Between a strain wave reducer and the motor behind it, a cover must hold the motor shaft's rear bearing.

- Datum: the reducer's rear face, z positive toward the motor.
- Reducer: 110 outside; a centring recess 87 wide and 1.5 deep; inside it a bore of 62.4, free to z = -12. An O-ring in the reducer's face seals on the cover.
- Twelve M4 screws on a 102 circle run through the reducer into the housing, whose bore is 110.1 and ends in a shoulder at z = 4, and clamp the cover against that shoulder.
- Bearing: 30 x 42 x 7, from z = -4.5 to 2.5. A shaft of 33.5 passes on its motor side.
- Motor windings begin at z = 5.
- Thrust on the bearing: about 164 N, either way.
- The bearing is held by a ring 0.8 thick for a 43 groove.
- 900 a year.

The thrust changes direction with the torque, so the bearing needs a stop on both sides. One is a lip 1.5 mm thick with a 39 mm hole, which clears the shaft. The other is the retaining ring, in a groove 0.9 wide. That leaves 0.1 mm of end play.

The bearing sits mostly inside the reducer, so the cover is a flat flange with a hub of 50 mm that reaches in. The hub's wall is 4 mm, and it runs 1.5 mm past the groove to back the ring.

The flange is 4 mm thick and stays 1 mm clear of the windings. Its 86.96 register centres it in the reducer, and twelve 4.5 mm holes let the clamping screws through, so it needs no screws of its own.

All faces that matter are round, so I turn it from 6061-T6 in two chuckings. The O-ring gets a plain turned face.

The part in CadQuery (millimetres):

```python
"""Bearing cover large. The reducer's rear face, z = 0 in the brief, lies at z = -37 here; z is positive toward the motor in both."""

import cadquery as cq

SLIP = 0.04  # play of pilots
LEAD = 0.5  # lead-in chamfers
BEARING_W = 7
COVER_LIP = 1.5
RETAINER_GROOVE = 0.9
RETAINER_DEPTH = 0.5
RETAINER_EDGE = 1.5

gear_d, gear_pcd = 110, 102
seat, cover_t = -33, 4
seals = (67, 90)
bearing = (30, 42)

rear_bearing = seat - COVER_LIP - BEARING_W
retainer = rear_bearing - RETAINER_GROOVE
register = seals[1] - 3  # the reducer centres the bearing cover here

GEAR_SCREWS = 12  # on each of a reducer's two bolt circles
CLEAR = {4: 4.5}


def half_section(*points):
    """The half section of a round piece through (diameter, z)."""
    return cq.Workplane("XZ").polyline([(d / 2, z) for d, z in points]).close()


def bearing_cover_profile():
    bore, front, lip, pilot, d = bearing[1], seat - cover_t, seat - COVER_LIP, register - SLIP, gear_d - 0.2
    mouth = retainer - RETAINER_EDGE
    return [(bore + 0.6, mouth), (bore + 8, mouth), (bore + 8, front - 1), (pilot - 0.6, front - 1), (pilot, front - 0.7), (pilot, front),
            (d, front), (d, seat - LEAD), (d - 2 * LEAD, seat), (bore - 3, seat), (bore - 3, lip), (bore, lip), (bore, mouth + 0.3)]


cover = half_section(*bearing_cover_profile()).revolve(360, (0, 0, 0), (0, 1, 0))

groove = (
    cq.Workplane("XY", origin=(0, 0, retainer))
    .circle(bearing[1] / 2 + RETAINER_DEPTH)
    .extrude(RETAINER_GROOVE)
)
cover = cover.cut(groove)

cover = (
    cover.faces(">Z").workplane(origin=(0, 0, seat))
    .polarArray(gear_pcd / 2, 180 / GEAR_SCREWS, 360, GEAR_SCREWS)
    .hole(CLEAR[4])
)

result = cover
```
